The head of a toy robot bee has two slanted cheeks, and each needs a large eye that glows when its lamp is on.

1. The cheek is a flat about 21 mm wide and 30 mm high, with a 1.6 mm wall. The eye should fill most of it.
2. A hole through the cheek is 5.9 mm high and about 8 mm long across the cheek, because it is drawn at 45° to the face.
3. The lamp is a standard 3 mm LED, 5.2 mm tall, with a 3.8 mm collar 1 mm high. It comes from inside, and the eye must hold it.
4. Light should break up over the whole eye and not show as one dot.
5. Children of three and up will knock it against furniture; it may not splinter.
6. The line glues by hand. 200,000 a year are needed.

Translucent and hard to splinter points to polycarbonate, moulded in a polished tool.

The dome is 21 x 27 mm and rises 6.5 mm. Flat facets run between rings of 16, 8, 8 and 4 corners. They glitter, but they do not break up the lamp's light: each inner facet lies within 2° of parallel to the one outside it and turns a ray by only about 1°, and in clear plastic the crown's flat, 3.6 x 4.6 mm, would be a plain window in front of the 3 mm LED, which would show as one dot. So the eye is moulded in a light-diffusing grade of polycarbonate, one that passes about 60% of the light at 1.5 mm, and post and skin scatter the light over the dome. The grade alone would not do: of the light thrown at the crown, 60% would leave over the post's 23 mm² and at most 40% over the other 410 mm², which makes the crown some 27 times as bright. A drop of white water-based paint on the floor of the LED's bore, about 0.3 mm thick when dry, therefore lets only some 3% through and throws the rest back into the post. It stays 2 mm clear of the LED's tip. About 1.8% then leaves over the crown by way of the paint, and if a quarter of the light gets out through the rest of the dome, that alone makes the crown about 1.3 times as bright. But the paint covers only the bore's 7 mm², and light also climbs the post's wall around it: each 1% that leaves over the crown that way adds another 0.7. A lit sample has yet to show that the crown does not outshine the rest. It is hollow, with a skin about 1.1 to 1.6 mm thick, since a solid lens of that depth would sink and cool slowly.

A central post runs from the crown to 1.6 mm below the rim, as deep as the cheek's wall. At 5.4 mm across it has 0.25 mm above and below in the hole, which sets the eye's height. Along the longer way of the hole it is placed by hand before the glue grips. A blind 3.05 mm bore in the post takes the LED. The LED's collar stops on the end of the post, and 1.6 mm of plastic remains over the bore at the crown. The bore is 0.05 mm wider than the LED and does not grip it, so a drop of glue at the collar holds it in.

CAD program (CadQuery, mm):

```python
"""Eye, of light-diffusing polycarbonate."""

import math
import cadquery as cq

WALL = 1.6
DRAFT = 0.7
LAMP_HOLE = 3.05  # takes a 3 mm (T-1) lamp
EYE = (21, 27, 6.5)
EYE_PEG = 5.4
EYE_RINGS = [(0, 1, 16), (0.45, 0.9, 8), (0.82, 0.58, 8), (1, 0.24, 4)]  # the facets' corners: share of the rise, share of the size, number


def lean(depth, draft=DRAFT):
    return abs(depth) * math.tan(math.radians(draft))


def convex_polyhedron(points):
    """The convex hull of the points, with one face per plane."""
    points = [cq.Vector(*p) for p in points]
    count = len(points)
    facets = {}
    for i in range(count):
        for j in range(i + 1, count):
            for k in range(j + 1, count):
                normal = (points[j] - points[i]).cross(points[k] - points[i])
                if normal.Length < 1e-9:
                    continue
                normal = normal.normalized()
                level = normal.dot(points[i])
                heights = [normal.dot(p) - level for p in points]
                if max(heights) < 1e-6 or min(heights) > -1e-6:
                    facets[tuple(n for n, h in enumerate(heights) if abs(h) < 1e-6)] = normal

    faces = []
    for corners, normal in facets.items():
        ring = [points[n] for n in corners]
        centre = sum(ring, cq.Vector(0, 0, 0)) * (1 / len(ring))
        u = (ring[0] - centre).normalized()
        v = normal.cross(u)
        ring.sort(key=lambda p: math.atan2((p - centre).dot(v), (p - centre).dot(u)))
        faces.append(cq.Face.makeFromWires(cq.Wire.makePolygon(ring, close=True)))
    return cq.Solid.makeSolid(cq.Shell.makeShell(faces))


def eye_dome(depth=0):
    """Cut in facets."""
    width, height, rise = EYE
    corners = [(up, size, 2 * math.pi * (k + n % 2 / 2) / count) for n, (up, size, count) in enumerate(EYE_RINGS) for k in range(count)]
    return cq.Workplane(obj=convex_polyhedron([((width / 2 * size - depth * 0.9) * math.cos(a), (height / 2 * size - depth * 0.9) * math.sin(a), rise * up - depth * 0.8) for up, size, a in corners]))


def make_eye():
    root = EYE[2] - 0.8
    peg = (
        cq.Workplane("XZ")
        .polyline([(0, -WALL), (EYE_PEG / 2, -WALL), (EYE_PEG / 2, 0), (EYE_PEG / 2 + lean(root), root), (0, root)])
        .close()
        .revolve(360, (0, 0), (0, 1))
    )
    lamp_hole = cq.Workplane("XY", origin=(0, 0, -3)).circle(LAMP_HOLE / 2).extrude(3 + EYE[2] - 1.6)
    return eye_dome().cut(eye_dome(1.4)).union(peg).cut(lamp_hole)  # its floor is painted white; the lamp is glued in at its collar


result = make_eye()
```
